A servo motor's shaft may take only 78 N sideways, but its toothed belt pulls 166 N at peak; this part holds a second bearing beyond the pulley and fixes the motor to its bracket. From the motor's flange, Z outward along the shaft: the pilot is 30 mm across and 2.5 high, four M4 threads lie on a 46 mm circle at 45°, the pulley fills 3 to 21.5 mm, with 21 mm flanges that end at 21 mm and only a 10.6 mm hub beyond them, and an 8 x 16 x 5 mm bearing follows it, its outer ring free to float. The 15 mm belt leaves toward -X, its spans spreading up to 14° from that line; the bracket's face is level with the flange and has M5 threads at X ±30, along which motor and housing must shift 1.5 mm either way to tension the belt. Yearly need: 4,000.

What matters is that pilot and outer bearing share one axis. One piece holds both, and its 30.02 mm pilot bore and 16.01 mm bearing seat are bored in a single setting. The seat is a sliding fit, so the outer ring can float.

A cup joins base and bearing. It is open on the -X side, where the belt leaves, and clears the pulley's flanges by at least 3 mm radially. With 4,000 a year, die casting in A380 gives the cup, the hub and the draft directly, and only the base, the fits and the motor's screw holes are machined.

The base is 3.5 mm thick. Four countersunk holes keep the motor's screw heads out of the belt's way. Two ears carry slots 3 mm longer than they are wide, which give the 1.5 mm shift either way.

CAD program (build123d, mm):

```python
"""Pulley housing."""

import math
from functools import cache
from build123d import *

CLEAR = {3: 3.4, 4: 4.5, 5: 5.5, 6: 6.6}  # clearance holes, ISO 273 medium
LEAD_IN = 0.4  # chamfer at the mouth of fitted and tapped holes
SINK = {4: 9.2, 5: 11.4}  # countersinks for ISO 10642
UP = (Align.CENTER, Align.CENTER, Align.MIN)
DRAFT = 1.5
MOTOR_PILOT_D = 30
MOTOR_PCD = 46
MOTOR_SHOULDER_L = 3
MOTOR_PULLEY_L = 18.5
END_BEARING_OD = 16
END_BEARING_W = 5
END_SEAT_D = 16.01
END_BEARING_Z = MOTOR_SHOULDER_L + MOTOR_PULLEY_L
HOUSING_SQUARE, HOUSING_T, HOUSING_STOCK, HOUSING_H = 45, 3.5, 0.4, END_BEARING_Z + END_BEARING_W  # the pulley housing holds motor and bearing in line, and slides with them to tighten the belt
CUP_D, CUP_CORE_D, CUP_MOUTH_X, END_HUB_D, HOUSING_PILOT_D, HOUSING_PILOT_L = 35, 29.2, -3, 24, MOTOR_PILOT_D + 0.02, HOUSING_T + 1
EAR_X = 30
EAR_D = 18
MOTOR_HOLES = [(MOTOR_PCD / 2 * math.cos(math.radians(a)), MOTOR_PCD / 2 * math.sin(math.radians(a))) for a in (45, 135, 225, 315)]
BELT_TAKE_UP = 3


def led_hole(diameter, depth):
    """A fitted or tapped hole with a lead-in chamfer."""
    CounterSinkHole(diameter / 2, diameter / 2 + LEAD_IN, depth, 90)


@cache
def housing_core():
    """The room of the motor's pilot, the pulley and the belt's bend."""
    with BuildPart() as core:
        with BuildSketch(Plane.XY.offset(-HOUSING_STOCK)):
            Circle(CUP_CORE_D / 2)
        extrude(amount=HOUSING_STOCK + END_BEARING_Z, taper=2.2)
        fillet(core.edges().sort_by(Axis.Z)[-1], 1)
    return core.part


@cache
def housing_casting():
    """The pulley housing as cast: origin on the motor's axis in its flange, Z outboard, the cup open toward -X for the belt."""
    with BuildPart() as casting:
        with BuildSketch(Plane.XY.offset(-HOUSING_STOCK)) as plate:
            Rectangle(HOUSING_SQUARE, HOUSING_SQUARE)
            SlotCenterToCenter(2 * EAR_X + BELT_TAKE_UP, EAR_D)
            fillet(plate.vertices().filter_by(lambda v: abs(v.X) < EAR_X), 4)
        extrude(amount=HOUSING_STOCK + HOUSING_T, taper=3)
        with BuildSketch(Plane.XY.offset(HOUSING_T)) as cup:
            Circle(CUP_D / 2)
            split(bisect_by=Plane.YZ.offset(CUP_MOUTH_X))
            Circle(END_HUB_D / 2)
            fillet(cup.vertices().filter_by(lambda v: abs(v.X - CUP_MOUTH_X) < 0.01), 1)
        extrude(amount=HOUSING_H - HOUSING_T, taper=DRAFT)
        fillet(casting.edges().filter_by(lambda edge: edge.is_interior), 0.8)
        add(housing_core(), mode=Mode.SUBTRACT)
        with Locations((0, 0, END_BEARING_Z)):
            Cone(END_BEARING_OD / 2 - 0.3, END_BEARING_OD / 2 - 0.7, END_BEARING_W, align=UP, mode=Mode.SUBTRACT)
        with BuildSketch(Plane.XY.offset(-HOUSING_STOCK)):
            with GridLocations(2 * EAR_X, 0, 2, 1):
                SlotCenterToCenter(BELT_TAKE_UP, CLEAR[5] + 0.6)
        extrude(amount=HOUSING_STOCK + HOUSING_T, taper=5, mode=Mode.SUBTRACT)
    return casting.part


with BuildPart() as housing:
    add(housing_casting())
    split(bisect_by=Plane.XY)
    with Locations(Rot(180, 0, 0)):
        led_hole(HOUSING_PILOT_D, HOUSING_PILOT_L)
    with Locations((0, 0, HOUSING_H)):
        led_hole(END_SEAT_D, END_BEARING_W)
    with Locations(*[(x, y, HOUSING_T) for x, y in MOTOR_HOLES]):
        CounterSinkHole(CLEAR[4] / 2, SINK[4] / 2, HOUSING_T, 90)

result = housing.part
```
